- Datum: the output face of a strain wave gear, z outward.
- This piece connects the gear to a torque sensor, centres one on the other, and shuts in the gear's grease. It turns with the joint and passes up to 600 N m.
- Gear: output ring 135 mm across with a 102 mm bore, standing free for 14.5 mm below the datum; twelve M6 screws on a 120 mm circle.
- Sensor: 142 mm across, seated at z = 11, with a 112 mm centring bore and twelve M5 screws on a 132 mm circle that enter by 9 mm. Inside that bore its hub starts at z = 13.
- A fast hub, 45 mm across, runs through the middle up to z = 8.5, and its 40 mm shaft to z = 12. A 45 × 52 × 4 mm seal runs on the hub.
- 800 a year are needed.

The cover has two centring jobs and a seal seat on one axis, so I turn it from 6061-T6 bar. A skirt 2.5 mm deep fits over the gear's 135 mm ring. On the other side a spigot 1.5 mm high enters the sensor's 112 mm bore and stops 0.5 mm short of its hub.

Two screw circles share the 11 mm between gear and sensor. The M6 heads are sunk, with 4.5 mm of metal under them, so the sensor lies flat above. The M5 threads stand between them, 11 mm deep in the body. At 600 N m each M6 screw's share is 600 / (12 × 0.06) = 833 N, and each M5's is 758 N, both carried by friction.

The seal sits from z = 4 to 8, fully on the hub. An O-ring in a groove facing the gear closes the other way out for grease. Behind the seal the cover is hollowed by 4 mm.

CAD program (CadQuery, mm):

```python
"""Output cover 40. The brief's datum, the gear's output face, lies at z = 47 here."""

import cadquery as cq

CLEAR = {2.5: 2.9, 3: 3.4, 4: 4.5, 5: 5.5, 6: 6.6, 12: 14}
HEAD_D = {2.5: 4.5, 3: 5.5, 4: 7, 5: 8.5, 6: 10, 12: 18}
PILOT_PLAY = 0.03  # off the diameter of each spigot
LEAD_IN = 0.5
BEARING_SECTION = 6
SEAL_W, CAM_HUB = 4, 2.5  # both lip seals run on the wave generator's hub, which has this wall
SPIGOT_H = 1.5
SKIRT = (3, 2.5)
GROOVE_W = 1.5
GROOVE_DEPTH = 0.75
HEAD_ROOM = 0.5  # round and over a sunk screw's head

# Motor
journal = 40  # rotor shaft
seat_r = journal / 2 + BEARING_SECTION
hub_r = journal / 2 + CAM_HUB

# Gear: z = 0 is the back of the flexspline's brim
gear_screw = 6  # thread and number of the screws in brim, circular spline and flange
gear_screws = 12
pitch_d = 102
spline_d = 135
spline_pcd = 120
spline_h = 17
brim = 4
ring_h = 26  # crossed roller bearing
cover_h = 11

z_spline = brim + ring_h
z_cover = z_spline + spline_h
z_sensor = z_cover + cover_h
z_heads = z_sensor - gear_screw - HEAD_ROOM
z_seal = z_sensor - 3 - SEAL_W
hump_r = pitch_d / 2 - 2  # of the motor housing, inside the flexspline
spline_groove = pitch_d / 2 + 2

# Torque sensor
sensor_d = 142
sensor_pcd = 132
sensor_screw = 5
sensor_screws = 12
rim_r = sensor_pcd / 2 - 2 * sensor_screw


def output_cover_outline():
    """Its skirt is centred on the circular spline, and its spigot centres the sensor."""
    spigot, bore = rim_r - PILOT_PLAY / 2, spline_d / 2
    front, back = z_sensor + SPIGOT_H, z_cover - SKIRT[1]
    rim = max(sensor_d / 2, bore + SKIRT[0])
    outside = [(spigot - LEAD_IN, front), (spigot, front - LEAD_IN), (spigot, z_sensor), (rim, z_sensor), (rim, back)]
    inside = [(hub_r + 1, front), (hub_r + 1, z_seal + SEAL_W), (seat_r, z_seal + SEAL_W), (seat_r, z_seal + 1), (seat_r + LEAD_IN, z_seal),
              (hump_r, z_seal), (hump_r, z_cover), (bore, z_cover), (bore, back + LEAD_IN), (bore + LEAD_IN, back)]
    return outside + inside[::-1]


def level(z):
    return cq.Workplane("XY", origin=(0, 0, z))


body = cq.Workplane("YZ").polyline(output_cover_outline()).close().revolve(360, (0, 0, 0), (0, 1, 0))

groove = level(z_cover).circle(spline_groove + GROOVE_W / 2).circle(spline_groove - GROOVE_W / 2).extrude(GROOVE_DEPTH)
spline_holes = (
    level(z_cover)
    .polarArray(spline_pcd / 2, 180 / gear_screws, 360, gear_screws)
    .circle(CLEAR[gear_screw] / 2)
    .extrude(cover_h)
)
head_pockets = (
    level(z_heads)
    .polarArray(spline_pcd / 2, 180 / gear_screws, 360, gear_screws)
    .circle(HEAD_D[gear_screw] / 2 + HEAD_ROOM)
    .extrude(z_sensor + SPIGOT_H - z_heads)
)
rim_holes = (
    level(z_cover - SKIRT[1])
    .polarArray(sensor_pcd / 2, 0, 360, sensor_screws)
    .circle(sensor_screw / 2)
    .extrude(cover_h + SKIRT[1])
)

result = body.cut(groove).cut(spline_holes).cut(head_pockets).cut(rim_holes)
```
